Inside our lifting robot a crank turns close to loose motor leads. Keep the leads out of it.

Datum: the crank's level axis, and the gearbox-side face of the upright plate that carries the gearbox. That plate is 15.9 mm thick. Its front edge is 60 mm ahead of the axis and has two M4 threads, 30 mm above and below the axis, at mid-thickness. Crank, rod end and end screw occupy 20 to 66 mm along the axis and sweep a radius of 57 mm. The rod leaves rearward, so that side stays open.

A post stands 85 mm along the axis. There is 62 mm of room above and below the axis. A lead leaning with 10 N must not push the part into the crank. Dry interior, 1,000 a year.

Two sides need covering, the front and the outer face, so one sheet with one bend does it. I cut it by laser from 1.9 mm S235, bend it and zinc it.

The short leg lies on the plate's front edge and takes two M4 screws. The long leg stands 68 mm along the axis, 2 mm beyond the crank's end screw, and runs 116 mm rearward across the crank. The rod passes inside it and leaves through the open rear. The guard is 116 mm high, which covers the 57 mm sweep above and below and leaves 4 mm to the neighbours.

With 10 N at its free edge, the long leg bends about 0.35 mm and the short leg's tilt adds about 0.5 mm. That stays within the gap if the bend is square. Closed by 1°, the long leg stands 1.7 mm nearer at the end screw, and the 10 N would push it on by another 0.7 mm, into the screw. So the bend must measure 90 to 92°, never less; at 92° the free edge moves out 4 mm and still clears the post. It is a fence for leads, too soft to lean on.

The model, in FreeCAD:

```python
"""Crank guard.

x runs along the crank's axis towards the gearbox, from the long leg's inner face.
y runs up from the axis, and z rearward from the short leg's front face.
MOUNT_Y and CRANK_GUARD_Y are places across the robot: the plate's gearbox-side face and the long leg's inner face.
"""

import math

import FreeCAD as App
import Part
from FreeCAD import Vector

T2 = 1.9
T16 = 15.88
CLEAR = {3: 3.4, 4: 4.5, 5: 5.5, 6: 6.6, 8: 9, 10: 11}  # ISO 273 clearance holes
SIDES = (-1, 1)  # below and above the crank's axis


def both_sides(*points):
    return [(x, s * y) for x, y in points for s in SIDES]


MOUNT_Y = -62
CRANK_GUARD_Y = -130
CRANK_GUARD_L = 116
CRANK_GUARD_H = 116
CRANK_GUARD_SCREW = 30


def holes(shape, points, diameter, depth=200, top=100):
    """Holes down from a face; through a plate if no face is named."""
    return shape.cut([Part.makeCylinder(diameter / 2, depth, Vector(x, y, top - depth)) for x, y in points])


def bent_strip(short_leg, long_leg, thickness, width):
    """A strip bent into an L, with an inside radius of one thickness."""
    t = thickness
    y = -width / 2
    centre = Vector(t, y, 2 * t)
    diagonal = Vector(-math.sqrt(0.5), 0, -math.sqrt(0.5))

    outer_start = Vector(-t, y, 2 * t)
    outer_end = Vector(t, y, 0)
    inner_start = Vector(t, y, t)
    inner_end = Vector(0, y, 2 * t)
    short_outer = Vector(short_leg, y, 0)
    short_inner = Vector(short_leg, y, t)
    long_inner = Vector(0, y, long_leg)
    long_outer = Vector(-t, y, long_leg)

    section = Part.Wire([
        Part.LineSegment(long_outer, outer_start).toShape(),
        Part.Arc(outer_start, centre + diagonal * (2 * t), outer_end).toShape(),
        Part.LineSegment(outer_end, short_outer).toShape(),
        Part.LineSegment(short_outer, short_inner).toShape(),
        Part.LineSegment(short_inner, inner_start).toShape(),
        Part.Arc(inner_start, centre + diagonal * t, inner_end).toShape(),
        Part.LineSegment(inner_end, long_inner).toShape(),
        Part.LineSegment(long_inner, long_outer).toShape(),
    ])
    return Part.Face(section).extrude(Vector(0, width, 0))


CRANK_GUARD_HOLES = both_sides((MOUNT_Y - T16 / 2 - CRANK_GUARD_Y, CRANK_GUARD_SCREW))

part = bent_strip(MOUNT_Y - CRANK_GUARD_Y, CRANK_GUARD_L, T2, CRANK_GUARD_H)
part = holes(part, CRANK_GUARD_HOLES, CLEAR[4])

result = part
Part.show(result)
```
